This piece joins a robot joint's gear to the next link. Heights are from the link's rim, positive toward the gear.
- Link: socket Ø109, floor at −6. Ten M4 hexagon screws stand in it on Ø97, 30° apart, with 0° and 180° free. Heads are 7 across flats on Ø8 washers. They stay in place and are tightened from the side, at 4 kN each. A notch at 0° takes an M3 screw head, centred at −2.7.
- Gear: output face Ø85 at +10.5, with sixteen M4 threads on Ø77, which begin at +20.5 behind clearance holes. Keep clear of its teeth inside Ø65.
- Joint housing: begins at +5.6. A Ø115 cover ring ends at +1.2.
- Shaft seal 20 × 26 × 4, from +5.5 to +9.5.
- Wire-tube hub: Ø40.8 × 3, flush at −6, boss Ø19.95, four M3 screws on Ø32.

It carries 200 N m at peak. Water must not pass between link and flange. We need 3,000 a year.

The screws stay in the link, so the flange has to pass over their heads. Ten keyholes open to Ø8.8 and run 11° into slots of 4.5 mm. Behind the 7 mm disc the body narrows to Ø85, which leaves a 4.6 mm gap for the spanner.

At a slot's end a washer bears on about 25 mm², so 4 kN presses with 160 MPa. 7075-T6 takes that with a wide margin, also when the screws are tightened again after service. The piece is round apart from its holes, so it is turned, then milled and drilled.

A 2 mm deep register centres it on the gear. Sixteen counterbores sink the gear screws under the face. Between them and the keyholes an unbroken land remains, 1.6 mm wide at its narrowest, for sealant. The spigot is Ø108.86 and seats on the socket's floor, because the lip stays 0.2 mm off the rim. A radial M3 thread at 0° takes the screw that clocks it.

The part in FreeCAD (millimetres):

```python
"""Large output flange. Z runs toward the gear; the link's rim, the coupling plane, is at z = -73.5."""

import math
import FreeCAD as App
import Part
from FreeCAD import Vector

PITCH = {2: 0.4, 2.5: 0.45, 3: 0.5, 4: 0.7, 5: 0.8, 6: 1, 8: 1.25}
TAP_DRILL = {2: 1.6, 2.5: 2.05, 3: 2.5, 4: 3.3, 5: 4.2, 6: 5, 8: 6.8}
CLEARANCE = {2: 2.4, 2.5: 2.9, 3: 3.4, 4: 4.5, 5: 5.5, 6: 6.6, 8: 9}
COUNTERBORE = {3: 6, 4: 8}
DRILL_POINT = 140
TAP_LEAD = 1.6  # in pitches, past a screw's tip
COUPLING_PLAY = 0.14
COUPLING_ANGLES = [30 * k for k in range(12) if k % 6]  # ten screws; the position screw takes a free place
TWIST = 11  # from a keyhole's opening to the end of its slot
LIP = 1
LIP_GAP = 0.2
POSITION_SCREW = 3
POSITION_LENGTH = 6
POSITION_DEPTH = 2.7
POSITION_THREAD = POSITION_LENGTH + TAP_LEAD * PITCH[POSITION_SCREW]
HUB_ANGLES = (0, 90, 180, 270)
HUB_THICK = 3
HUB_SCREW_LENGTH = 8
FLANGE_RELIEF = 1


class LARGE:
    front = 115
    to_flange = 73.5
    spigot = 109
    recess = 6
    circle = 97
    bolt = 4
    keyhole = 8.8
    gap = 4.6
    gear_screw = 4
    spline = 85
    spline_front = -63
    pitch_circle = 64
    spline_circle = 77
    spline_screws = 16
    nose_seal = (20, 26, 4)
    tube = 15
    hub = 41
    hub_circle = 32
    hub_screw = 3


j = LARGE
j.face = -j.to_flange - j.recess  # the output flange's face
j.nose_end = -j.to_flange + LIP + j.gap
j.lip = j.front - 0.4
j.spline_angles = [360 * (k + 0.5) / j.spline_screws for k in range(j.spline_screws)]
j.nose_seal_back = j.spline_front - FLANGE_RELIEF - j.nose_seal[2]


def polar(radius, angle, z=0):
    return Vector(radius * math.cos(math.radians(angle)), radius * math.sin(math.radians(angle)), z)


def on_circle(diameter, angles, z=0):
    return [polar(diameter / 2, a, z) for a in angles]


def chamfered(profile):
    """The corners (r, z) of a profile; a third number breaks that corner by so much."""
    corners = []
    for before, (r, z, *size), after in zip(profile[-1:] + profile[:-1], profile, profile[1:] + profile[:1]):
        for other in (before, after) if size else ():
            share = size[0] / math.hypot(other[0] - r, other[1] - z)
            corners.append((r + (other[0] - r) * share, z + (other[1] - z) * share))
        corners += [] if size else [(r, z)]
    return corners


def turned(profile):
    points = [Vector(r, 0, z) for r, z in chamfered(profile)]
    section = Part.Face(Part.makePolygon(points + points[:1]))
    return section.revolve(Vector(0, 0, 0), Vector(0, 0, 1), 360)


def point_length(d):
    return d / 2 / math.tan(math.radians(DRILL_POINT / 2))


def drill_depth(size, depth):
    """How deep the tap drill's full diameter goes under a thread."""
    return depth + 1.6 * PITCH[size]


def tapped(size, depth):
    """A blind tapped hole that goes down from z = 0, with 1 mm of overrun above."""
    core, deep = TAP_DRILL[size], drill_depth(size, depth)
    return turned([(0, 1), (size / 2, 1), (size / 2, -depth), (core / 2, -depth), (core / 2, -deep), (0, -deep - point_length(core))])


def counterbored(size, depth, length):
    return turned([(0, 0), (COUNTERBORE[size] / 2, 0), (COUNTERBORE[size] / 2, -depth), (CLEARANCE[size] / 2, -depth), (CLEARANCE[size] / 2, -length), (0, -length)])


def from_below(points):
    return [App.Placement(p, App.Rotation(Vector(1, 0, 0), 180)) for p in points]


def position_seat(j):
    """Where the position screw enters the spigot."""
    origin = Vector((j.spigot - COUPLING_PLAY) / 2, 0, -j.to_flange - POSITION_DEPTH)
    return App.Placement(origin, App.Rotation(Vector(0, 1, 0), 90))


def keyholes(j):
    radius, half, height = j.circle / 2, CLEARANCE[j.bolt] / 2, j.recess + LIP
    inner, outer = radius - half, radius + half
    holes = []
    for a in COUPLING_ANGLES:
        start, middle = a - TWIST, a - TWIST / 2
        slot = Part.Wire([
            Part.Arc(polar(outer, start, j.face), polar(outer, middle, j.face), polar(outer, a, j.face)).toShape(),
            Part.Arc(polar(outer, a, j.face), polar(radius, a, j.face) + polar(half, a + 90), polar(inner, a, j.face)).toShape(),
            Part.Arc(polar(inner, a, j.face), polar(inner, middle, j.face), polar(inner, start, j.face)).toShape(),
            Part.LineSegment(polar(inner, start, j.face), polar(outer, start, j.face)).toShape(),
        ])
        opening = Part.makeCylinder(j.keyhole / 2, height, polar(radius, start, j.face))
        holes.append(opening.fuse(Part.Face(slot).extrude(Vector(0, 0, height))).removeSplitter())
    return holes


def flange_profile(j):
    """The neck behind the keyholes leaves room for the spanner's jaws."""
    spigot, back, hub, boss = (j.spigot - COUPLING_PLAY) / 2, -j.to_flange + LIP, j.spline / 2 + 1.8, j.tube / 2 + 2.5
    seat, relief, neck, seal = j.spline_front, j.spline_front - FLANGE_RELIEF, j.spline / 2, j.nose_seal[1] / 2
    return [(j.hub / 2, j.face, 0.3), (spigot, j.face, 0.5), (spigot, -j.to_flange + LIP_GAP), (j.lip / 2, -j.to_flange + LIP_GAP), (j.lip / 2, back), (neck, back), (neck, j.nose_end), (hub, j.nose_end),
            (hub, seat + 2, 0.3), (j.spline / 2, seat + 2, 0.3), (j.spline / 2, seat), (j.pitch_circle / 2 + 0.5, seat), (j.pitch_circle / 2 + 0.5, relief),
            (seal, relief, 0.3), (seal, j.nose_seal_back), (boss, j.nose_seal_back), (boss, j.face + HUB_THICK, 0.3), (j.hub / 2, j.face + HUB_THICK)]


def hub_thread(j):
    return HUB_SCREW_LENGTH + 0.1 - HUB_THICK + TAP_LEAD * PITCH[j.hub_screw]


piece = turned(flange_profile(j))

holes = keyholes(j)
holes.append(tapped(POSITION_SCREW, POSITION_THREAD).transformed(position_seat(j).toMatrix()))
for place in from_below(on_circle(j.spline_circle, j.spline_angles, j.face)):
    holes.append(counterbored(j.gear_screw, j.gear_screw + 0.4, 20).transformed(place.toMatrix()))
for place in from_below(on_circle(j.hub_circle, HUB_ANGLES, j.face + HUB_THICK)):
    holes.append(tapped(j.hub_screw, hub_thread(j)).transformed(place.toMatrix()))

result = piece.cut(holes).removeSplitter()
Part.show(result)
```
